Two 200 L solvent drums stand side by side in a cabinet. The trough below them must catch a whole drum's contents and lead them to a drain well.

- Datum: the top of the frame's bearers, the inner face of its front rail, and mid-width.
- The frame's opening is 1,545 mm wide and 1,168 deep. The trough is lowered in from above.
- Separate flat plates, 2 mm thick, close its left and right ends within that opening.
- Drums roll in over a sill 155 high.
- Hold 220 L besides 15 L of roller beds.
- The well, a tube of 76 outside and 70 bore, joins from below at mid-width, 918 back.
- Bearers run front to back at 65 and 705 each side of middle. Packers on them can carry a sloping floor.
- Eight bed feet stand above the bearers, at 123 and 888 back, with up to 1.7 kN each.
- The liquid is NMP. Make 40 a year.

The trough must hold at least 235 L under a 155 mm sill and still drain to one point. I fold front wall, floor and rear wall from one 2 mm sheet of 304 stainless, which NMP doesn't attack. No seam then joins the floor to the front or rear wall. The ends are separate plates, so all the folds are parallel.

It is 1,533 long and 1,160 deep. With the end plates on, that leaves 4 mm on every side for lowering it into the frame. The walls are 148 high, 7 below the sill. Inside, 1,533 x 1,156 x 146 mm is 259 L; the sloping floor takes about 8, so 250 L remain.

The floor falls 1 in 75 from front and rear to a level gutter. These slopes are slight creases, and cost only 11 mm of depth at the front. The gutter is 120 wide, which leaves 22 mm of flat metal on each side of the well's tube for its weld. The drain hole is 70, the same as the well's bore, so no ledge holds liquid back.

CAD program (CadQuery, mm):

```python
"""Drum sump. y counts from the cabinet's front face, 42 before the inner face of the front rail."""

import cadquery as cq

DEPTH = 1250
TUBE = 40
SHEET = 2
PLATE = 3
SPLIT = 1585
MIDDLE = (TUBE + SPLIT) / 2
REAR = DEPTH - TUBE
INSIDE = SHEET + TUBE
BAY_W = SPLIT - TUBE
FIT = 4  # on each side, for lowering the trough into the frame
SUMP_H = 148
WELL_Y = 960
WELL_X = (MIDDLE, 2250)
SUMP_FALL = 75
GUTTER = 120
WELL_D = 76


def sump_rise(y):
    """How far a sump's floor lies above its gutter."""
    return max(0, abs(y - WELL_Y) - GUTTER / 2) / SUMP_FALL


def sump_section(inset=0):
    near, far = INSIDE + FIT + inset, REAR - FIT - inset
    return [(near, SUMP_H), *((y, sump_rise(y) + inset) for y in (near, WELL_Y - GUTTER / 2, WELL_Y + GUTTER / 2, far)), (far, SUMP_H)]


def sump_body(length, inset=0):
    half = length / 2 - FIT - SHEET
    return (
        cq.Workplane("YZ", origin=(-half, 0, 0))
        .polyline(sump_section(inset))
        .close()
        .extrude(2 * half)
        .faces("<Y or >Y")
        .edges("|X")
        .edges("not >Z")
        .fillet(2 * SHEET - inset)
    )


def sump(length, well):
    """Front wall, falling floors, gutter and rear wall, folded from one sheet"""
    drain = cq.Workplane("XY", origin=(well, WELL_Y, -20)).circle(WELL_D / 2 - PLATE).extrude(40)
    return sump_body(length).cut(sump_body(length, SHEET)).cut(drain)


result = sump(BAY_W, WELL_X[0] - MIDDLE)
```
